Front plate of a hand-turned turns counter. It carries the whole mechanism on an equipment panel. Datum: centre of the panel screws.

- Panel: four M3 countersunk screws (ISO 7046) on 43 x 73 mm, heads flush. The plate must hide an opening 38 wide and 78 high.
- Front space: 65 x 100 mm.
- Shaft bushing: 19 mm below the datum, pilot 9.46 mm across and 1.6 long, clamped from both sides.
- Counter, on the rear: two M3 screws at 15 mm either side, 24.5 above the datum. Two locating pips, 2.46 mm across and 1.8 long, at 13.5 either side, 19 above; one is narrowed to 2.1 sideways, so that their pitch may stray.
- Bushing and pips together make the axes of two mitre gears meet, one on the shaft and one on the counter's upright spindle. The depth of mesh is set on assembly, by sliding the gears along.
- Figures: a column 21.3 mm high, centred 24.4 above the datum. One figure's width is 5.6 mm; its neighbours should stay hidden.
- Load: 100 N across the crank, 32.5 mm ahead of the plate.
- 1,000 a year, indoors, low mass.

The plate is flat and full of holes, so I laser-cut it from 5052 aluminium and paint it black. No tool is needed at 1,000 a year.

- **Outline:** 57 x 89 mm overlaps the opening by 9.5 mm at the sides and 5.5 at the ends.
- **Thickness:** 2 mm. The countersinks, 6.4 mm across, go 1.2 deep and leave 0.8 under the heads. It also covers the 1.8 mm pips. Bending under the crank load is to be tested.
- **Locating holes:** 9.5 mm for the bushing and 2.5 for the pips give 0.04 clearance. They are reamed after painting, as paint would fill that clearance, and in one jig, since the bushing must lie midway between the pips for the gears' axes to meet. The 38 mm of height between them matters less, as the counter's gear is slid into mesh.
- **Counter screws:** 3.4 mm holes are loose, so that the pips do the locating.
- **Window:** 5.5 x 22 mm shows one figure's width and the whole column.

The model, in build123d:

```python
"""Faceplate. The origin is the middle of the lower edge, in the rear face, 44.5 below the centre of the panel screws.

y is up and z to the front; the heights named Z run along y.
"""

from build123d import *

AXIS_Z = 25.5  # main shaft
COUNTER_Z = 69
PLATE_W, PLATE_H, PLATE_T, PLATE_R = 57, 89, 2, 0.5
MOUNT_X, MOUNT_Z, MOUNT_D = 43, 73, 4
MOUNT_SINK_D = 6.4  # for ISO 7046 M3 countersunk screws
OPENING_W, OPENING_H, OPENING_R = 5.5, 22, 1  # one digit wide
PILOT_HOLE_D, PIP_HOLE_D = 9.5, 2.5  # reamed in one jig, for the bushing and the counter's pips: they place the mitre gears
SCREW_PITCH, SCREW_HOLE_D = 30, 3.4  # the counter's M3 screws
POCKET_X = 27
POCKET_Y = 11

with BuildPart() as plate:
    with BuildSketch():
        with Locations((0, PLATE_H / 2)):
            RectangleRounded(PLATE_W, PLATE_H, PLATE_R)
        with Locations((0, COUNTER_Z)):
            RectangleRounded(OPENING_W, OPENING_H, OPENING_R, mode=Mode.SUBTRACT)
            with GridLocations(SCREW_PITCH, 0, 2, 1):
                Circle(SCREW_HOLE_D / 2, mode=Mode.SUBTRACT)
        with Locations((0, AXIS_Z)):
            Circle(PILOT_HOLE_D / 2, mode=Mode.SUBTRACT)
        with Locations((0, COUNTER_Z - POCKET_Y / 2)), GridLocations(POCKET_X, 0, 2, 1):
            Circle(PIP_HOLE_D / 2, mode=Mode.SUBTRACT)
    extrude(amount=PLATE_T)
    with Locations((0, PLATE_H / 2, PLATE_T)), GridLocations(MOUNT_X, MOUNT_Z, 2, 2):
        CounterSinkHole(MOUNT_D / 2, MOUNT_SINK_D / 2, counter_sink_angle=90)

result = plate.part
```
